Inside a pool robot, 50,000 a year, this part guides water round a 54 mm impeller and carries the swivelling outlet head above it. On the pump's axis, with zero at the undersides of three 6 mm shell bosses spaced evenly on a 46 mm radius, the impeller reaches from -14.5 to -1.5 mm; the head's spindle, 8 mm across at the head's floor and narrowing by 0.5° a side to 7.76 mm, comes down to 3.7 mm, with a 12 mm washer, 1 mm thick, and a screw under it. The head's floor is at 17.5 mm, and its neck, 57 to 62 mm across, turns with its lower edge at 6.8 mm. Round them a skirt of the shell, 76.4 mm inside and 79.4 mm outside, comes down to zero. The flow lifts the head with about 7.5 N, the bearing runs in gritty pool water without grease, and the water must pass with little loss.

One piece does both jobs, so impeller tube and head bearing share an axis. It is moulded in acetal, which makes a good water-wet bearing without a bush.

The tube's bore is 56 mm, 1 mm clear of the blades, and its lower edge is rounded to let water in smoothly. A 2.5 mm flange with three lobes takes the screws from below. The shell's skirt stands on it, and a ring 1.5 mm high enters the skirt with 0.25 mm to spare all round, so that little of the pumped water runs back to the inlet.

Three spokes only 2.4 mm thick hold the hub in the flow. They are 4 to 5 mm high where the head's neck passes over them, and rise toward the hub inside it. The hub's bore tapers with the spindle and guides it over 13 mm with 0.2 mm of play, which limits how far the head can rock.

Lift is taken on the hub's underside, in a 13.2 mm recess for the washer: 7.5 N on about 60 mm² is 0.12 MPa. The recess's face is at 4.0 mm, which leaves the head 0.3 mm of float.

The model, in CadQuery:

```python
"""Shroud. The tube round the impeller, and on three spokes the hub in which the head turns. The flow lifts the head with 7.5 N, which a washer passes to the hub's underside.
The origin lies on the flange's top."""

import math
import cadquery as cq

WALL = 2.5
RIB_DRAFT = 0.7
TAPPING = {2.2: (1.7, 2.5, 4.6, 4.2, 1.8), 2.9: (2.3, 3.3, 6.0, 5.5, 2.4), 3.5: (2.8, 3.9, 7.0, 6.6, 2.9)}
CLEAR = TAPPING[2.9][1]
HEAD_Z = 131.5
SPINDLE_D, SPINDLE_Z, SPINDLE_FLOAT, PIVOT_HUB, PIVOT_WASHER = 8, 117.7, 0.3, 12.5, (4.3, 12, 1)
SHROUD_BORE, SHROUD_FOOT_Z, SHROUD_Z, SHROUD_SCREW_R = 56, 98, 114, 46


def lean(height, angle):
    """How far a drafted face moves over that height."""
    return abs(height) * math.tan(math.radians(angle))


def peg(z0, z1, d, angle=RIB_DRAFT):
    """A round post or hole on the axis, d across at z0, that narrows toward z1 by its draft."""
    return cq.Solid.makeCone(
        d / 2, d / 2 - lean(z1 - z0, angle), abs(z1 - z0), cq.Vector(0, 0, z0), cq.Vector(0, 0, z1 - z0)
    )


r, foot = SHROUD_BORE / 2, SHROUD_FOOT_Z - SHROUD_Z
thrust, top, recess = SPINDLE_Z + SPINDLE_FLOAT - SHROUD_Z, HEAD_Z - SHROUD_Z, PIVOT_WASHER[1] + 1.2

shroud = (
    cq.Workplane("XZ")
    .polyline([
        (r + 0.2, foot), (r + 2.4, foot), (r + 2.6, -WALL), (41, -WALL), (41, 0), (37.95, 0),
        (37.94, 0.9), (37.5, 1.5), (36.4, 1.5), (36.3, 0), (r, 0),
    ])
    .close()
    .revolve(360, (0, 0, 0), (0, 1, 0))
    .faces("<Z")
    .edges(cq.selectors.RadiusNthSelector(0))
    .fillet(1.6)
)

lugs = (
    cq.Workplane("XY")
    .polarArray(SHROUD_SCREW_R - 2, 0, 360, 3)
    .slot2D(4 + 9, 9)
    .polarArray(SHROUD_SCREW_R, 0, 360, 3)
    .circle(CLEAR / 2)
    .extrude(-WALL)
)
shroud = shroud.union(lugs)

rib = cq.Workplane("XY").center((r + 8) / 2, 0).rect(r + 8, 2.4).extrude(top, taper=RIB_DRAFT)
spoke = (
    cq.Workplane("XZ")
    .polyline([(4, 0), (r + 7, 0), (r + 6, 3), (r - 1, 5.5), (4, top - 4)])
    .close()
    .extrude(2, both=True)
    .intersect(rib)
)
for k in range(3):
    shroud = shroud.union(spoke.rotate((0, 0, 0), (0, 0, 1), 120 * k))

shroud = shroud.union(peg(0, thrust + 2, recess + 3.6)).union(peg(thrust, top, PIVOT_HUB + 0.3))
shroud = (
    shroud.cut(peg(-1, thrust, recess))
    .cut(peg(top, thrust - 1, SPINDLE_D + 0.2, 0.5))
    .cut(peg(top, top - 0.5, SPINDLE_D + 1, 45))
)

result = shroud
```
